Each power terminal of our battery has a metal stud in an insulating body of glass-filled nylon, which passes through the front panel. Let z = 0 be the panel's front face, positive outward, in mm.

The nylon ends at z 13.5 in front, where it is 19.4 across, and at z -11 behind. In front, the customer bolts on a cable lug for M8. Behind sit a copper bar 3 thick with a 9 mm hole (on the two positive studs a slot 9 wide and 12 long), on one stud also a lug 2 thick, then a washer of 1.6, a conical washer of 1.8 and an M8 nut 6.8 high.

Both joints are tightened to 10 N m. The stud must not turn, and neither joint may clamp plastic, which creeps. With two batteries in parallel, one stud can carry 200 A. There are four terminals a battery, so 12,000 studs a year.

Brass C360 conducts well enough here and cuts cleanly, which suits 12,000 turned and threaded pieces a year. They are nickel plated.

The nylon is moulded round a body 15 mm in diameter. A knurl 16 mm long, drawn plain, keys it against the 10 N m. In front a 17.5 mm head stands 2 mm proud of the nylon, and behind, the shoulder lies at z -14, 3 mm clear of it. Both joints therefore clamp metal on metal.

The front has an M8 thread 16 mm deep. Around it π/4 x (15² - 8²) = 126 mm² of brass remain, so 200 A gives 1.6 A/mm².

The rear end is an M8 stud 18 mm long. The thickest stack, 3 + 2 + 1.6 + 1.8 + 6.8 = 15.2 mm, fits on it. The thread's relief is 2.5 mm wide and disappears inside the 3 mm copper bar, so the nut always runs on full thread.

The part in OpenSCAD (millimetres):

```openscad
// Terminal stud.

$fn = 96;

PITCH = [[3, 0.5], [4, 0.7], [5, 0.8], [6, 1], [8, 1.25]];
BARREL_H = 13.5;
CONTACT_D = 17.5;  // takes a lug M8
CONTACT_H = 15.5;
CONTACT_TAP = 16;
CONTACT_CHAMFER = 0.5;
CONTACT_FILLET = 0.4;  // under the head
STUD_THREAD = 8;  // stud M8
STUD_D = 15;
STUD_SHOULDER = 14;
STUD_END = 32;
STUD_CHAMFER = 1;
STUD_RELIEF = [6.4, 2.5];  // diameter and width of the thread's relief
eps = 0.01;

// The room of a blind thread, with its tap drill's point, from z = 0 down.
module tapped_hole(d, depth) {
    pitch = lookup(d, PITCH);
    core = round((d - pitch) * 10) / 20;
    drilled = depth + 3 * pitch;
    point = core / tan(59);
    rotate_extrude()
        polygon([
            [0, eps], [0, -drilled - point], [core, -drilled],
            [core, -depth], [d / 2, -depth], [d / 2, eps]
        ]);
}

module stud_blank() {
    rotate_extrude()
        polygon([
            // threaded end and its relief
            [0, -STUD_END],
            [STUD_THREAD / 2 - STUD_CHAMFER, -STUD_END],
            [STUD_THREAD / 2, -STUD_END + STUD_CHAMFER],
            [STUD_THREAD / 2, -STUD_SHOULDER - STUD_RELIEF[1]],
            [STUD_RELIEF[0] / 2, -STUD_SHOULDER - STUD_RELIEF[1]],
            [STUD_RELIEF[0] / 2, -STUD_SHOULDER],
            // barrel, with the fillet under the head
            [STUD_D / 2, -STUD_SHOULDER],
            for (i = [0 : 12])
                let (a = 180 - 90 * i / 12)
                [STUD_D / 2 + CONTACT_FILLET * (1 + cos(a)),
                 BARREL_H - CONTACT_FILLET * (1 - sin(a))],
            // head
            [CONTACT_D / 2, BARREL_H],
            [CONTACT_D / 2, CONTACT_H - CONTACT_CHAMFER],
            [CONTACT_D / 2 - CONTACT_CHAMFER, CONTACT_H],
            [0, CONTACT_H]
        ]);
}

module stud() {
    difference() {
        stud_blank();
        translate([0, 0, CONTACT_H])
            tapped_hole(STUD_THREAD, CONTACT_TAP);
    }
}

stud();
```
